A cabinet 868 mm wide inside needs a central upright, so that its shelves span only half the width. Make 300 a year.

- Datum: middle of the thickness, front edge, lower end; y runs back, z up.
- It stands on the bottom board at z = 0 and meets the top at z = 1,636. Each has 8 mm pins, 20 long, at y = 40, 200, 360.
- Shelves end on both faces at z = 405, 818, 1,231. Their 8 mm pins enter 10: at y = 48, 208, 368 from the left, and y = 32, 192, 352 from the right.
- Shelf ends are 426 from the side walls, whose inner faces are at x = ±434.
- Back sheet: front face at y = 394. Its 3 mm screws stand 100 above and below z = 198.5, 611.5, 1,024.5 and 1,437.5.
- Drawer slides on the right face: 4 mm screws at y = 55, 183, 279, z = 88 and 285.
- Load: 100 N from each shelf end, 100 N from the drawers.

The space left between the shelf ends is 2 × (434 − 426) = 16 mm, so the upright is a 16 mm panel, 394 deep and 1,636 high. I make it of acacia with the grain upright: it doesn't change in height, and it swells in depth.

The shelves meet it at the same heights on both faces. Two pin holes 10.5 deep on one axis would need 21 mm and run into each other. The pins are 16 apart in depth, so the holes pass with 8 mm of wood between them, and each still leaves 5.5 mm to the far face.

Slide pilots are 13 deep and stop 3 mm short of the left face, which stays clean. Holes in both ends are 22 deep, bored in a jig. Eight pilots in the rear edge let the back hold the upright straight.

CAD program (FreeCAD, mm):

```python
"""Divider."""

import FreeCAD as App
import Part
from FreeCAD import Vector

DEPTH = 400
HEIGHT = 1800
BASE_H = 132
PANEL = 16
ROWS = 4
FLOOR_Z = BASE_H + PANEL
INNER_H = HEIGHT - PANEL - FLOOR_Z
SIDE_H = INNER_H + PANEL
ROW_PITCH = SIDE_H / ROWS
CUBBY_H = ROW_PITCH - PANEL
ROW_Z = [row * ROW_PITCH + CUBBY_H / 2 for row in range(ROWS)]  # middles of the cubbies, above their lowest floor
SHELF_Z = [row * ROW_PITCH - PANEL / 2 for row in range(1, ROWS)]
DOWEL_D = 8
DOWEL_Y = [40, 200, 360]
FACE_BORE, END_BORE = 10.5, 22
STAGGER = 8  # the holes from the divider's two faces pass each other
PLY = 6
INNER_D = DEPTH - PLY
GRID_SCREWS = [-100, 100]  # from the middle of a cubby's edge
GRID_Z = [z + step for z in ROW_Z for step in GRID_SCREWS]
BACK_PILOT = (2.1, 15)
SLIDE_PILOT = (2.8, 13)
GAP = 3
OUTER_SCREWS_Y = [37, 165, 261]
SLIDE_SETBACK, SLIDE_Z = 2, 85  # from the back and the lower edge of the drawer front
FRONT_H = (CUBBY_H - 3 * GAP) / 2
DRAWER_Z = [GAP + FRONT_H + GAP, GAP]  # lower edges of the upper and the lower front


def hole(diameter, depth, start, direction):
    return Part.makeCylinder(diameter / 2, depth, start, direction)


panel = Part.makeBox(PANEL, INNER_D, INNER_H, Vector(-PANEL / 2, 0, 0))
holes = []

# The dowel holes in the faces, for the level panels that end on them
for y in DOWEL_Y:
    for z in SHELF_Z:
        holes.append(hole(DOWEL_D, FACE_BORE, Vector(-PANEL / 2, y + STAGGER, z), Vector(1, 0, 0)))
        holes.append(hole(DOWEL_D, FACE_BORE, Vector(PANEL / 2, y - STAGGER, z), Vector(-1, 0, 0)))

# The dowel holes in the ends
for y in DOWEL_Y:
    holes.append(hole(DOWEL_D, END_BORE, Vector(0, y, 0), Vector(0, 0, 1)))
    holes.append(hole(DOWEL_D, END_BORE, Vector(0, y, INNER_H), Vector(0, 0, -1)))

# The pilot holes for the drawer slides and the back
for y in OUTER_SCREWS_Y:
    for z in DRAWER_Z:
        start = Vector(PANEL / 2, PANEL + SLIDE_SETBACK + y, z + SLIDE_Z)
        holes.append(hole(*SLIDE_PILOT, start, Vector(-1, 0, 0)))
for z in GRID_Z:
    holes.append(hole(*BACK_PILOT, Vector(0, INNER_D, z), Vector(0, -1, 0)))

result = panel.cut(holes)
Part.show(result)
```
